Where a robot's front shell and rear skirt meet low on each side, a small cover hides the seam and guides the skirt's edge as it slides on from behind.

Take the seam line as datum, with forward positive and heights from the shells' lower rim:

- The seam is 0.4 mm wide, and both shells are 3 mm thick. They fall away inward from the seam: by 0.4 mm at the hole named below, and at 15.5 mm from the seam by 0.8 mm in front and 1.0 mm behind.
- The front shell has a 3.5 mm hole 9 mm forward, 4.5 mm up.
- A raised bead, 3 mm proud, runs round both shells and stops 15.9 mm short of the seam on each side. The cover sits between the bead's ends and may stand no further out.
- The skirt must slide off rearward with the cover in place.
- Nothing may project inside the shell.

White, to match. Two per robot, 3,000 a year.

Only the front shell may hold the clip, since the skirt has to slide away under it. One peg of 3.4 mm goes into the 3.5 mm hole, with room for cement. It ends 3 mm in from the shell's face at the seam, as deep as the wall is thick. The wall lies 0.4 mm further in here than at the seam, so the peg ends 0.4 mm short of the inner face. Its tip has a 0.4 mm chamfer. Cement under the front half keeps the clip from turning.

The body is 31 mm long and 10 mm high. It covers 15.5 mm on each side of the seam and leaves at least 0.4 mm to the bead at both ends. Its face is flat and the bead follows the shells, so at the bead's own 3 mm its front end would stand 0.8 mm further out than the bead, and its rear end 1.0 mm. It therefore stands 1.8 mm proud at the seam, which is 0.4 mm lower than the bead's front end and 0.2 mm lower than its rear end. A flat back would leave a gap of up to 0.8 mm under the cemented half, and no play for the skirt's edge under the other. So the back of the front half follows the shell, with up to 0.15 mm for cement, and the back of the rear half is raised by 0.3 mm, which leaves that half 1.5 mm thick.

White ABS matches the shells and takes the same cement. The clip is injection-moulded, its sides lean 3 degrees so that it leaves the mould, and the corners have 1.5 mm radii. Its upper and lower halves mirror each other, so the same piece fits left and right.

CAD program (build123d, mm):

```python
"""Seam clip. Cemented to the front shell, it laps over the seam and guides the skirt.

z points outward, and z = 0 touches the shells at the seam. y runs forward from the seam; x = 0 lies 4.5 mm above the shells' rim.
"""

from build123d import *

WALL = 3
CLIP_OUT = 1.8  # the bead's ends stand 2.2 and 2 mm out from the seam
SHELL_FALL = 0.8  # of the front shell, from the seam to the clip's end
SKIRT_PLAY = 0.3
CLIP_W = 31
CLIP_H = 10
CLIP_PEG_Y = 9
CLIP_PEG_D = 3.5

with BuildPart() as clip:
    with BuildSketch(Plane.XY.offset(-SHELL_FALL)):
        RectangleRounded(CLIP_H, CLIP_W, 1.5)
    extrude(amount=SHELL_FALL + CLIP_OUT, taper=3)
    # The back clears the skirt's edge behind the seam, and follows the front shell ahead of it
    with BuildSketch(Plane.YZ):
        Polygon((-16, SKIRT_PLAY), (0, SKIRT_PLAY), (0.2, 0), (6, -0.2), (16, -0.7), (16, -2), (-16, -2), align=None)
    extrude(amount=CLIP_H, both=True, mode=Mode.SUBTRACT)
    with Locations((0, CLIP_PEG_Y, 0)):
        Cylinder(CLIP_PEG_D / 2 - 0.05, WALL, align=(Align.CENTER, Align.CENTER, Align.MAX))
    chamfer(clip.edges().group_by(Axis.Z)[0], 0.4)

result = clip.part
```
